A tracked robot has a driving camera at each end, behind a nylon bumper. This part covers the lens and keeps mud out of the camera's hole. Positions are from the lens axis.

- The bumper's flat face runs 22.5 mm up and 24 mm down. Lamp frames start 54.5 mm to each side.
- A recess up to 2.5 mm deep can be made to suit the part, with a 0.25 mm gap all round.
- In the recess's floor are a 15 mm lens hole and two flush screw heads, 6.7 mm in diameter, 11.5 mm above and below the axis. The lens stays 0.2 mm under the floor.
- It must be clear, stand rain and wiping, and lie flush.
- Yearly need: 80.

A flat clear pane needs no tool: I cut it by laser from 2 mm acrylic.

The screw heads reach 14.9 mm from the axis. A height of 40 mm leaves a band of 5 mm above and below them for the glue, and still fits the flat face. The 90 mm width stops 9.5 mm short of each lamp frame and gives more bonded length. The corners have a 2 mm radius.

The lens lies under the recess's floor, so the pane can sit flat on it without a spacer. The price is in service: the camera's screws are under the pane, so changing a camera means breaking the bond and fitting a new window.

The model, in FreeCAD:

```python
"""Window."""

import FreeCAD as App
import Part
from FreeCAD import Vector

WINDOW = (90, 40, 2)
RADIUS = 2

width, height, thickness = WINDOW
plate = Part.makeBox(width, height, thickness, Vector(-width / 2, -height / 2, 0))
corners = [e for e in plate.Edges if abs(e.CenterOfMass.z - thickness / 2) < 1e-6]

result = plate.makeFillet(RADIUS, corners)
Part.show(result)
```
